The first reduction in a helicopter servo's gear train needs a wheel, 20,000 a year, that meshes at 7.95 mm centres with a brass motor pinion of 10 teeth, module 0.3, 20° pressure angle and profile shift +0.4, turning at 36,100 rpm and giving 18.3 mN·m at stall. The reduction is 4.3:1, and the wheel must pass its torque, up to 79 mN·m, to a steel pinion whose end, its 12 teeth cut down to 3.7 mm across and chamfered 0.15 mm, enters it from above. With z = 0 at the wheel's underside, a fixed boss lies 0.05 mm below and another wheel turns 1.25 mm above, and the whole runs in grease.

A 4.3:1 reduction from 10 teeth takes 43. At module 0.3 that gives the 7.95 mm centres exactly, provided the wheel's shift is -0.4 to balance the pinion's. The tips are then 13.26 mm across.

The tooth force is only 18.3 / 1.5 = 12 N, so a 1 mm face is enough. It leaves 0.25 mm to the wheel above and keeps the fastest wheel light.

It is parted from 16MnCr5 bar, hobbed, carburised against wear, and ground in the bore and on the thrust face. The bore is 3.678 mm, 0.022 mm tight on the pinion's end. With just 0.7 mm of length to grip between the pinion's chamfer and the bore's lead-in, and only the tooth lands touching, that fit has to be ground rather than reamed. A 0.15 mm lead-in on top starts the pinion straight. The teeth are 0.05 mm thin for backlash, which the later stages reduce at the output.

The part in build123d (millimetres):

```python
"""First wheel."""

import functools
import math
from collections import namedtuple
from build123d import *

Teeth = namedtuple("Teeth", "module count shift thinned")
WHEEL_1 = Teeth(0.3, 43, -0.4, 0.05)
PRESSURE_ANGLE = 20


def tip_d(teeth):
    return teeth.module * (teeth.count + 2 + 2 * teeth.shift)


FACE_1 = 1
STUB_1 = 3.7
GRIP_1 = 0.022
GEAR_EDGE = 0.15


def turned(points):
    """The solid that a list of (radius, z) makes about the z axis."""
    with BuildPart(mode=Mode.PRIVATE) as solid:
        with BuildSketch(Plane.XZ):
            Polygon(*points, align=None)
        revolve(axis=Axis.Z)
    return solid.part


def bore(diameter, height, from_top, edge=GEAR_EDGE):
    """A through bore with a lead-in at the end where its partner enters."""
    r, (mouth, far, way) = diameter / 2, (height, 0, -1) if from_top else (0, height, 1)
    return turned([(0, mouth), (r + edge, mouth), (r, mouth + way * edge), (r, far), (0, far)])


@functools.cache
def involute(teeth):
    """Outline of a spur gear, with a tooth on +x."""
    m, count, shift, thinned = teeth
    angle = math.radians(PRESSURE_ANGLE)
    pitch, tip = m * count / 2, tip_d(teeth) / 2
    base, root = pitch * math.cos(angle), tip - 2.25 * m
    foot = max(base, root + 0.15 * m)
    radii = [foot + (tip - foot) * (k / 4) ** 1.5 for k in range(5)]

    def half(r):
        roll = math.acos(min(base / r, 1))
        return (m * (math.pi / 2 + 2 * shift * math.tan(angle)) - thinned) / (2 * pitch) + math.tan(angle) - angle - math.tan(roll) + roll

    def at(r, turn):
        return Vector(r * math.cos(turn), r * math.sin(turn))

    edges = []
    for k in range(count):
        middle, following = 2 * math.pi * k / count, 2 * math.pi * (k + 1) / count
        edges += [Edge.make_spline([at(r, middle - half(r)) for r in radii]),
                  Edge.make_three_point_arc(at(tip, middle - half(tip)), at(tip, middle), at(tip, middle + half(tip))),
                  Edge.make_spline([at(r, middle + half(r)) for r in reversed(radii)]),
                  Edge.make_three_point_arc(at(foot, middle + half(foot)), at(root, (middle + following) / 2), at(foot, following - half(foot)))]
    return Face(Wire(edges))


with BuildPart() as wheel:
    extrude(involute(WHEEL_1), FACE_1, dir=(0, 0, 1))
    add(bore(STUB_1 - GRIP_1, FACE_1, True), mode=Mode.SUBTRACT)

result = wheel.part
```
